In a retractable nose leg, this part joins the leg to the swinging trunnion and lets it steer. Distances run forward from the trunnion's front face.

Requirements:

- Turn 45 degrees each way in the trunnion's reamed 5.00 mm bore, which is 19 mm long with a 0.3 mm countersink in front. Behind the trunnion 2 mm is free as it swings.
- Carry the leg's socket: 5 mm bore, from 12 to 26 mm, with two opposed M3 grub screws at 19.5 mm.
- Drive a moulded steering arm whose hub, 9.8 mm across, fills the space up to 12 mm. It passes on 0.175 N m. An M2.5 screw in the hub, at 8 mm, presses on this part. The hub's bore will be made to suit.
- Take 90 N along the axis toward the trunnion, and 30 N across it at a wheel 88 mm out.
- Stay in place when pulled.
- Resist wet grass. 20,000 a year.

Thrust needs a shoulder on the trunnion's face, and the arm needs a key. One collar does both: 7 mm across, 2 mm long, with two flats 5.5 mm apart, hidden in the arm's hub. The 90 N presses on 5.6 mm² there, 16 MPa.

Cold heading raises the collar from wire of 23MnB4, so the rest needn't be cut down from 7 mm bar. Ends and clip groove are then turned, flats milled, and the shank ground to 4.96 mm, 0.04 mm under the bore. Nickel plating keeps off rust.

Three flats, each 4 mm long and 2 mm from the axis, meet the two grub screws and the arm's screw. The arm's flat is the weakest place in bending: 30 N x 82 mm / 10.5 mm³ = 234 MPa, below the steel's yield.

A 3.2 mm groove behind the trunnion takes a standard E-clip against pulling out. The leg's end has a 0.4 mm chamfer to lead into the socket.

The model, in build123d:

```python
"""Strut pin. Along z, with the leg toward -z and the trunnion's front face at z = 5; the flat for the arm's screw faces -y."""

from build123d import *

RUN = 0.04  # a running shaft under its reamed hole
PIVOT_Y = 20.5
TRUNNION_FRONT = 15.5
TRUNNION_BACK = 3.5
STRUT_D, STRUT_TIP, STRUT_END, STRUT_CHAMFER, STRUT_DIMPLE = 5, -21, 25.7, 0.4, 0.5
FLAT_DEPTH, FLAT_L, LEG_FLAT_Y = 0.5, 4, -14.5
CLIP_GROOVE = 3.2
CLIP_T = 0.6
CLIP_Y = PIVOT_Y + TRUNNION_BACK + 0.05
THRUST_D, THRUST_FLATS, THRUST_L, THRUST_ROOT_R = 7, 5.5, 2, 0.3
THRUST_FACE = PIVOT_Y - TRUNNION_FRONT - 0.05
THRUST_Y = THRUST_FACE - THRUST_L
ARM_T = 4
ARM_FACE_Y = -7
ARM_SCREW_Y = ARM_FACE_Y + ARM_T


def turned(profile):
    """A solid of revolution about z from (diameter, z) corners."""
    with BuildPart() as piece:
        with BuildSketch(Plane.XZ):
            Polygon(*[(d / 2, z) for d, z in profile], align=None)
        revolve(axis=Axis.Z)
    return piece.part


d, c, groove_end = STRUT_D - RUN, STRUT_CHAMFER, CLIP_Y + CLIP_T + 0.05
with BuildPart() as pin:
    add(turned([(0, STRUT_TIP + STRUT_DIMPLE), (2 * STRUT_DIMPLE, STRUT_TIP), (d - 2 * c, STRUT_TIP), (d, STRUT_TIP + c),
                (d, THRUST_Y), (THRUST_D, THRUST_Y), (THRUST_D, THRUST_FACE), (d, THRUST_FACE), (d, CLIP_Y), (CLIP_GROOVE, CLIP_Y),
                (CLIP_GROOVE, groove_end), (d, groove_end), (d, STRUT_END - 0.3), (d - 0.6, STRUT_END), (0, STRUT_END)]))
    rims = pin.edges().filter_by(GeomType.CIRCLE).filter_by_position(Axis.Z, THRUST_Y - 0.1, THRUST_FACE + 0.1)
    fillet(rims, THRUST_ROOT_R)
    with Locations(*[(0, side * (THRUST_FLATS + STRUT_D) / 2, THRUST_Y + THRUST_L / 2) for side in (1, -1)]):
        Box(THRUST_D, STRUT_D, THRUST_L + 1, mode=Mode.SUBTRACT)
    for side, z in ((-1, LEG_FLAT_Y), (1, LEG_FLAT_Y), (-1, ARM_SCREW_Y)):
        with Locations((0, side * (STRUT_D - FLAT_DEPTH), z)):
            Box(STRUT_D, STRUT_D, FLAT_L, mode=Mode.SUBTRACT)

result = pin.part
```
